In a robot's elbow, a 200 W servo motor drives the forearm's reducer by a toothed belt, and needs a carrier that also sets the belt's tension. Datum is the forearm's axis. Four posts with M5 threads stand at 39 to each side and 31 above and below. The motor (60 square, 50 mm spigot, 7 mm flange, four M5 x 12 screws on 70) has its shaft 52.6 above the axis, and must move 2 mm up or down. An M32 cable socket sits on the axis and is locked by a nut. The housing's roof leaves 85 mm above the axis over the motor's width. Belt pull is 40 N at rated torque. The air is dry and closed in; 150 a year.

The forces are small, so the job is mostly one of holding places: motor, socket and posts in one plane. A flat 5 mm plate of S235 does it, laser-cut and zinc plated.

The four post holes are upright slots, 10 x 5.5, which give 2.5 mm each way; the whole plate slides to tension the belt, and the socket moves with it. The motor's four holes are tapped M5. Its screws reach 12 - 7 = 5 mm, just the plate's thickness, so nothing sticks out toward the belt.

The 50.3 mm hole centres the spigot, and a 32.5 mm hole takes the socket. The lower part is 94 wide to reach the posts. Above them it narrows to 64, and it ends 82.6 above the axis, under the roof.

The model, in CadQuery:

```python
"""J4 motor plate."""

import cadquery as cq

CLEAR = {3: 3.4, 4: 4.5, 5: 5.5, 6: 6.6, 8: 9, 10: 11, 12: 13.5, 16: 17.5}
SMALL_MOTOR = dict(frame=60, pcd=70, m=5, pilot=50)
J4_CENTRES = 52.6
J4_POSTS = (39, 31)
MOTOR_PLATE_T = 5
SLOT_L = 10
WRIST_SOCKET_M = 32

wide, high = J4_POSTS[0] + 8, J4_POSTS[1] + 11
narrow, top = SMALL_MOTOR["frame"] / 2 + 2, J4_CENTRES + SMALL_MOTOR["frame"] / 2
half = [(wide, -high), (wide, high), (narrow, high + 8), (narrow, top)]

plate = (
    cq.Workplane("XY")
    .polyline(half + [(-u, v) for u, v in half[::-1]])
    .close()
    .extrude(-MOTOR_PLATE_T)
    .edges("|Z and (not <Y) and (not >Y)")
    .fillet(5)
    .edges("|Z and (<Y or >Y)")
    .fillet(8)
)

bores = (
    cq.Workplane("XY")
    .circle((WRIST_SOCKET_M + 0.5) / 2)
    .extrude(-MOTOR_PLATE_T)
    .moveTo(0, J4_CENTRES)
    .circle((SMALL_MOTOR["pilot"] + 0.3) / 2)
    .extrude(-MOTOR_PLATE_T)
)

post_slots = (
    cq.Workplane("XY")
    .rarray(2 * J4_POSTS[0], 2 * J4_POSTS[1], 2, 2)
    .slot2D(SLOT_L, CLEAR[5], 90)
    .extrude(-MOTOR_PLATE_T)
)

motor_taps = (
    cq.Workplane("XY", origin=(0, J4_CENTRES, 0))
    .polarArray(SMALL_MOTOR["pcd"] / 2, 45, 360, 4)
    .circle(SMALL_MOTOR["m"] / 2)
    .extrude(-MOTOR_PLATE_T)
)

result = plate.cut(bores).cut(post_slots).cut(motor_taps)
```
